A robot hand hangs from a wrist servo that is gripped at both ends. I need the front connection, between the servo's horn and the hand's yoke. It goes on last, from the front, and has to centre the hand on the servo.

Take the horn's axis and front face as datum. The horn is 34 mm across, with eight M2.5 threads on a 27 mm circle, the first at 22.5°. The yoke's mounting face lies 1 mm behind the horn's face. It has M3 threads, 8 mm deep, 36.5 mm below the axis at ±12, and 42.5 below at ±5. The yoke is 44 mm wide and ends 55 mm below the axis. A moving cable passes 18 mm in front.

The servo gives up to 7.5 N m. The rear end floats, so this side alone takes 60 N along the axis. We build 200 a year.

It is a flat piece with one accurate seat, so I mill it from 6061 plate and bore the seat. The plate is 6 mm thick. A recess 34.06 mm wide and 1 mm deep slips over the horn, while the rest lies on the yoke 1 mm further back. That centres the hand, and its weight rests on the recess and not on the screws.

Eight M2.5 screws carry 7.5 / 0.0135 / 8 = 69 N each. Their heads sink 2.5 mm into the 5 mm left in front of the horn. The four M3 heads sink 3.2 mm, so nothing stands out toward the cable.

The endwise 60 N bends the plate by 60 × 0.0365 = 2.2 N m at the upper yoke screws. On the 31.6 mm of width left beside their counterbores that is 12 MPa. The outline follows the yoke, 44 mm wide, and is rounded round the horn.

The part in build123d (millimetres):

```python
"""Wrist cheek. The horn's axis is the y axis, and its front face lies at y = -42; the front is -y, and up is +z."""

import math
from functools import cache
from build123d import *

CLEARANCE = {2: 2.4, 2.5: 2.9, 3: 3.4, 4: 4.5, 5: 5.5, 6: 6.6, 8: 9}
COUNTERBORE = {2: 4.4, 2.5: 5.2, 3: 6.2, 4: 7.6, 5: 9.5, 6: 11, 8: 14}
ADD = Mode.ADD
CUT = Mode.SUBTRACT
X, Y, Z = Vector(1, 0, 0), Vector(0, 1, 0), Vector(0, 0, 1)
WAYS = {"X": X, "Y": Y, "Z": Z}


def across(axis, at):
    """The sketch plane square to an axis; its coordinates are the other two, in the order x, y, z."""
    return {"X": Plane.YZ.offset(at), "Y": Plane.XZ.offset(-at), "Z": Plane.XY.offset(at)}[axis]


def polar(r, angle, centre=(0, 0)):
    return centre[0] + r * math.cos(math.radians(angle)), centre[1] + r * math.sin(math.radians(angle))


def ring(d, count, first=0, centre=(0, 0)):
    return [polar(d / 2, first + 360 * k / count, centre) for k in range(count)]


def pairs(*points):
    """Each point and its mirror image."""
    return [(side * u, v) for u, v in points for side in (1, -1)]


def joined(corners):
    """The face inside corners given as (start, middle of the arc or None, end)."""
    edges = []
    for (a, middle, b), after in zip(corners, corners[1:] + corners[:1]):
        if (b - a).length > 1e-6:
            edges.append(Edge.make_three_point_arc(a, middle, b) if middle is not None else Edge.make_line(a, b))
        if (after[0] - b).length > 1e-6:
            edges.append(Edge.make_line(b, after[0]))
    return Face(Wire(edges))


def outline(points):
    """A face through corners (u, v) or (u, v, radius)."""
    corners = []
    for before, here, after in zip(points[-1:] + points[:-1], points, points[1:] + points[:1]):
        p, r = Vector(*here[:2]), here[2] if len(here) > 2 else 0
        a, b = (Vector(*before[:2]) - p).normalized(), (Vector(*after[:2]) - p).normalized()
        half = math.radians(a.get_angle(b)) / 2
        run = r / math.tan(half) if r > 0 else -r
        corners.append((p + a * run, p + (a + b).normalized() * (r / math.sin(half) - r) if r > 0 else None, p + b * run))
    return joined(corners)


def prism(axis, start, end, shape, mode=ADD):
    """Sketches a shape square to an axis and extrudes it from start to end."""
    with BuildSketch(across(axis, start)) as sketch:
        add(outline(shape) if isinstance(shape, list) else shape)
    extrude(sketch.sketch, amount=end - start, dir=WAYS[axis], mode=mode)


def spots(face, at, points):
    """Places for holes and screws on a face that looks along "+X", "-Z" and so on; each has its z out of the face."""
    out = WAYS[face[1]] * (1 if face[0] == "+" else -1)
    return [Plane(across(face[1], at).from_local_coords(p[:2]), z_dir=out).location for p in points]


def hole(places, profile):
    tool = Solid.revolve(Plane.XZ * outline([(0, profile[0][1]), *profile, (0, profile[-1][1])]), 360, Axis.Z)
    add([p * tool for p in places], mode=CUT)


def counterbore(places, m, seat, depth, d=None):
    d = d or COUNTERBORE[m]
    hole(places, [(d / 2, 0), (d / 2, -seat), (CLEARANCE[m] / 2, -seat), (CLEARANCE[m] / 2, -depth)])


J7_LENGTH = 84
J7_HORN_D = 34
YOKE_W = 44
YOKE_T = 5
PALM_TOP = -55
HORN_BOLTS = 27
HORN_PILOT = 1
CHEEK_SCREWS = pairs((12, -36.5), (5, -42.5))
CHEEK_SEAT = 3.2
WRIST_HORN = (J7_HORN_D, 9, 2.5, HORN_BOLTS, 8, 22.5)
HORN_SCREWS = ring(*WRIST_HORN[3:6])


def yoke_shape():
    half = YOKE_W / 2
    return [(-half, PALM_TOP), (half, PALM_TOP), (half, half, half), (-half, half, half)]


def cheek_screws(y=-J7_LENGTH / 2 - YOKE_T):
    return spots("-Y", y, CHEEK_SCREWS)


@cache
def make_wrist_cheek():
    horn, t = -J7_LENGTH / 2, YOKE_T + HORN_PILOT
    with BuildPart() as cheek:  # centres the hand on the servo's horn
        prism("Y", horn - YOKE_T, horn + HORN_PILOT, yoke_shape())
        hole(spots("+Y", horn + HORN_PILOT, [(0, 0)]), [(J7_HORN_D / 2 + 0.33, 0), (J7_HORN_D / 2 + 0.03, -0.3), (J7_HORN_D / 2 + 0.03, -HORN_PILOT)])
        counterbore(spots("-Y", horn - YOKE_T, HORN_SCREWS), 2.5, 2.5, t)
        counterbore(cheek_screws(), 3, CHEEK_SEAT, t)
    return cheek.part


result = make_wrist_cheek()
```
